In a servo's gear train this pinion takes 1.97 N·m at stall from a wheel fixed to it and drives the output gear: 34 teeth, module 0.5, shift −0.2, 13 mm away, at a ratio of 17:9. Taking the wheel's inner face as datum, the output gear lies from 0.3 to 3.7 mm on one side; on the other are the wheel, 3 mm thick with a toothed hole of 8.3 to 9.4 mm, and a fixed bronze flange, 4.5 mm across, at 3.25 mm. A bronze sleeve, 3.52 mm outside and 6.8 mm long, turns with the pair on a fixed, greased pin, and 5,000 are needed yearly. The next gear on that pin ends in a collar, 3 mm across, at 3.8 mm on the output gear's side, and stops the pair there by the sleeve's end.

The ratio fixes 18 teeth, and a shift of +0.2 matches the output gear at standard centres. They are 3.75 mm long, enough to cover the mating face, and end 0.05 mm short of the next gear's collar. The sleeve is pressed in flush with their ends, since that collar is narrower than the bore and can bear only on the sleeve.

A separate pinion can be hobbed from end to end, which a shoulder-high wheel beside it would prevent. The same teeth continue under the wheel, turned down to 9.42 mm, and lock into its hole. At stall they bear 1.97 / 0.0044 / 18 = 25 N each on about 1.6 mm², roughly 15 MPa, so the press fit need not carry torque.

The part is 16MnCr5, case-hardened for the 1.97 / 0.0045 = 438 N, before losses, on the output mesh. Its 3.5 mm bore is ground afterwards, so that the sleeve sits true to the teeth. Under the roots 2.2 mm of steel remain.

A ground collar, 5 mm across and 0.15 mm high, runs on the bronze flange, so that only this small face need be ground and the rest of the end stands back. The teeth begin at 7.95 mm across, well outside the flange.

The part in build123d (millimetres):

```python
"""Third pinion."""

import math
from collections import namedtuple
from functools import cache
from build123d import *

Gear = namedtuple("Gear", "module teeth shift thinned", defaults=[0])
PRESSURE_ANGLE = 20
WHEEL_3 = Gear(0.4, 46, -0.325, 0.022)
PINION_3 = Gear(0.5, 18, 0.2)
PRESS = 0.02
THIRD_COLLAR_D = 5
COLLAR = 0.15
BREAK = 0.1  # chamfer on teeth and small bores
Compound_gear = namedtuple("Compound_gear", "wheel pinion wheel_face pinion_face spigot pilot seat level")
THIRD = Compound_gear(WHEEL_3, PINION_3, 3, 3.75, 9.4, 8.3, 3, 6.85)
BUSH_D = 3.5


def cut(plan, start, end):
    """The room that a plan takes between two levels."""
    with BuildPart() as room:
        extrude(Pos(0, 0, min(start, end)) * plan, abs(end - start), dir=(0, 0, 1))
    return room.part


def hole(d, start, end, thread=0, size=0, mouth=0):
    """A hole from one level to another, with a thread of that size and length, and a chamfer at its mouth."""
    way, first = math.copysign(1, end - start), (size or d) / 2
    points = [(0, 0), (first + mouth, 0)] + [(first, mouth)] * bool(mouth) + [(first, thread), (d / 2, thread)] * bool(thread)
    points += [(d / 2, abs(end - start)), (0, abs(end - start))]
    with BuildPart() as room:
        revolve(section([(r, start + way * z) for r, z in points]), Axis.Z)
    return room.part


def section(points):
    """Half of a turned piece's section, from (radius, z) points."""
    with BuildSketch(Plane.XZ) as half:
        with BuildLine():
            Polyline(*points, close=True)
        make_face()
    return half.sketch


def tip_r(gear):
    return gear.module * (gear.teeth / 2 + 1 + gear.shift)


def root_r(gear):
    return tip_r(gear) - 2.25 * gear.module


def half_tooth(gear, r):
    """Half the angle that an involute tooth takes at radius r."""
    pressure, pitch_r = math.radians(PRESSURE_ANGLE), gear.module * gear.teeth / 2
    roll = math.acos(min(pitch_r * math.cos(pressure) / r, 1))
    thick = gear.module * (math.pi / 2 + 2 * gear.shift * math.tan(pressure)) - gear.thinned
    return thick / 2 / pitch_r + math.tan(pressure) - pressure - math.tan(roll) + roll


def polar(r, angle):
    return (r * math.cos(angle), r * math.sin(angle))


@cache
def teeth(gear):
    """A gear's outline, with one tooth on +X."""
    root, tip, step = root_r(gear), tip_r(gear), 2 * math.pi / gear.teeth
    base = gear.module * gear.teeth / 2 * math.cos(math.radians(PRESSURE_ANGLE))
    foot = base if base > root + 0.02 else root
    rise, fall = ([polar(r, side * half_tooth(gear, r)) for r in (foot, (foot + tip) / 2, tip)] for side in (-1, 1))
    before, after, following = (polar(root, a) for a in (-half_tooth(gear, foot), half_tooth(gear, foot), step - half_tooth(gear, foot)))
    with BuildLine() as tooth:
        ThreePointArc(*rise)
        Line(rise[-1], fall[-1])
        ThreePointArc(*fall)
        Line(after, following)
        if foot > root:
            Line(before, rise[0])
            Line(fall[0], after)
    with BuildSketch() as plan:
        make_face([edge.rotate(Axis.Z, 360 * k / gear.teeth) for k in range(gear.teeth) for edge in tooth.edges()])
    return plan.sketch


def gaps(gear):
    """What the hob takes out."""
    with BuildSketch() as plan:
        Circle(tip_r(gear) + 1)
        add(teeth(gear), mode=Mode.SUBTRACT)
    return plan.sketch


def spigot_end(pair_of, collar):
    """From the thrust collar over the spigot to the far end of the teeth; the shoulder is at z = 0."""
    spigot, tip, end = (pair_of.spigot + PRESS) / 2, tip_r(pair_of.pinion), -pair_of.seat
    return [(collar / 2, end - COLLAR), (collar / 2, end), (spigot - BREAK, end), (spigot, end + BREAK), (spigot, 0), (tip, 0), (tip, pair_of.pinion_face)]


THIRD_BLANK = spigot_end(THIRD, THIRD_COLLAR_D)
pair_of = THIRD
blank = THIRD_BLANK
bore = BUSH_D

low, high = blank[0][1], blank[-1][1]
with BuildPart() as part:
    revolve(section([(0, low), *blank, (0, high)]), Axis.Z)
    add(cut(gaps(pair_of.pinion), low, high), mode=Mode.SUBTRACT)
    if bore:
        add(hole(bore, low, 0, mouth=BREAK), mode=Mode.SUBTRACT)
        add(hole(bore, high, 0, mouth=BREAK), mode=Mode.SUBTRACT)

result = part.part
```
